In a wheelchair's geared hub, three planet pins stand on a fixed carrier. This part steadies their free ends and also carries the wheel's outer bearing. The datum is the plane where it rests on three pillars.

- Pins: 7.97 mm in diameter on a 72 mm circle, reaching 4.8 mm past the datum. Each carries up to 285 N.
- Pillars: 10 mm sleeves for M5 screws, on a 76 mm circle, midway between the pins.
- Wheel bearing: 6802 (15 × 24 × 5), from 6 to 11 mm. A 0.5 mm shim lies under its inner ring, and the ring must slide on, as it is fitted blind. Its load is about 370 N from the user's weight.
- The rotating wheel cover passes at 6 mm, out to a diameter of 116 mm.
- Quantity: 80 a year.

Everything here has to share one axis, so disc and bearing stub are turned from one piece of 6061 bar.

The rotating cover leaves 6 mm. I make the disc 5 mm thick, for 1 mm of running gap, and countersink the three M5 holes so that no head stands up into it. At 92 mm across, with a 0.5 mm chamfer on its rim, the disc keeps 1.9 mm of metal outside the countersinks.

The pin sockets are 8 mm, reamed in the same jig as the carrier, so that the pins enter without being forced out of line. With both ends held, they don't lean under tooth load.

The stub is 14.988 mm, a sliding fit for a ring that nobody can see while it goes on, and its tip has a 0.6 mm lead-in. A 17.4 mm shoulder at 5.5 mm supports the shim. With a lever of only a few millimetres, 370 N bends the stub by next to nothing.

The model, in CadQuery:

```python
"""Carrier lid. It rests on the pillars at z = 28.5, and z runs toward the wheel cover."""

import math
import cadquery as cq

SLIP = 0.006


def sin(a):
    return math.sin(math.radians(a))


def cos(a):
    return math.cos(math.radians(a))


def point(origin, angle, u, v=0):
    """The point that lies u from the origin in the direction of the angle, and v to the left of that line."""
    return origin[0] + u * cos(angle) - v * sin(angle), origin[1] + u * sin(angle) + v * cos(angle)


def heading(a, b):
    return math.degrees(math.atan2(b[1] - a[1], b[0] - a[0]))


def ring_of(count, diameter, first=0):
    return [point((0, 0), first + k * 360 / count, diameter / 2) for k in range(count)]


MODULE = 1
SUN_Z = 13
PLANET_Z = 59
PLANETS = 3
ORBIT_D = MODULE * (SUN_Z + PLANET_Z)
PILLARS_D = 76
LID = (28.5, 33.5)
SHIM_T = 0.5
CARRIER_LID = [(0, LID[0]), (46, LID[0], 0.5), (46, LID[1], 0.5), (8.7, LID[1]), (8.7, 34.5 - SHIM_T), (7.5 - SLIP, 34.5 - SHIM_T), (7.5 - SLIP, 39.5, 0.6), (0, 39.5)]


def broken(profile):
    """A turned profile's corners (radius, z), with the chamfers that a third number asks for."""
    out = []
    for k, (r, z, *c) in enumerate(profile):
        for other in (profile[k - 1], profile[(k + 1) % len(profile)]) if c else ():
            out.append(point((r, z), heading((r, z), other), c[0]))
        if not c:
            out.append((r, z))
    return out


PIN_HOLES = ring_of(PLANETS, ORBIT_D)
PILLAR_HOLES = ring_of(PLANETS, PILLARS_D, 180 / PLANETS)

lid = (
    cq.Workplane("XZ")
    .polyline(broken(CARRIER_LID))
    .close()
    .revolve(360, (0, 0, 0), (0, 1, 0))
    .copyWorkplane(cq.Workplane("XY", origin=(0, 0, LID[1])))
    .pushPoints(PIN_HOLES)
    .hole(2 * 4, 6)
    .pushPoints(PILLAR_HOLES)
    .cskHole(2 * 2.75, 2 * 5.6, 90, 6)
)

result = lid
```
